- Roof and two side walls of the housing round the cable sockets at the back of a robot's base.
- Datum: the outer face of a steel back plate, 304 mm wide, 236 mm high and 2 mm thick, which the walls join for good.
- Four M6 spacer posts stand on that plate and hold a removable front panel 120 mm away. They lie 80 mm above and below the plate's centre, 120 mm to one side of it and 90 mm to the other.
- The panel is also 304 × 236 mm. Along its edge runs a foam band 8 mm wide and 3 mm thick, which the walls' front rim should squeeze by a third.
- A flat floor plate, cut to suit, will close the underside.
- No working load, but dust and the odd kick.
- One for each robot, 500 a year.

Three walls folded from one sheet leave no seam at the upper corners, where dust settles. That makes it a U with two bends in 2 mm DC01, laser-cut flat, stiff enough for a kick and easy to weld to a plate of the same thickness. The inside bend radius is one sheet thickness.

The U is 300 mm wide and 232 mm high outside. The back plate therefore stands out 2 mm all round, a ledge for the weld. At the front the same 2 mm puts the rim well inside the foam band.

Its depth follows from the posts. They hold the panel at 120 mm and the squeezed foam takes 2 mm, so the walls are 118 mm deep. The posts then set the squeeze, however hard the screws are tightened. The box is powder-coated after welding, so the seams are covered too.

CAD program (CadQuery, mm):

```python
"""Connector box, drawn upside down: the roof's outside lies on z = 0, and the side walls rise from it.
The back plate's outer face is at y = 59, and the front rim at y = -59."""

import cadquery as cq

SHEET = 2  # the inside bend radius is one thickness
FOAM_SHUT = 2
POST_LONG = {"connector": 120, "converter": 80, "board": 25}
BOX_WIDE = 300
BOX_HIGH = 232
BOX_DEEP = POST_LONG["connector"] - FOAM_SHUT
span = BOX_WIDE
run = BOX_DEEP
depth = BOX_HIGH

t = SHEET

inside = (
    cq.Workplane("XY", origin=(0, 0, t))
    .box(span - 2 * t, run, depth - t, centered=(True, True, False))
    .edges("|Y and <Z")
    .fillet(t)
)

result = (
    cq.Workplane("XY")
    .box(span, run, depth, centered=(True, True, False))
    .edges("|Y and <Z")
    .fillet(2 * t)
    .cut(inside)
)
```
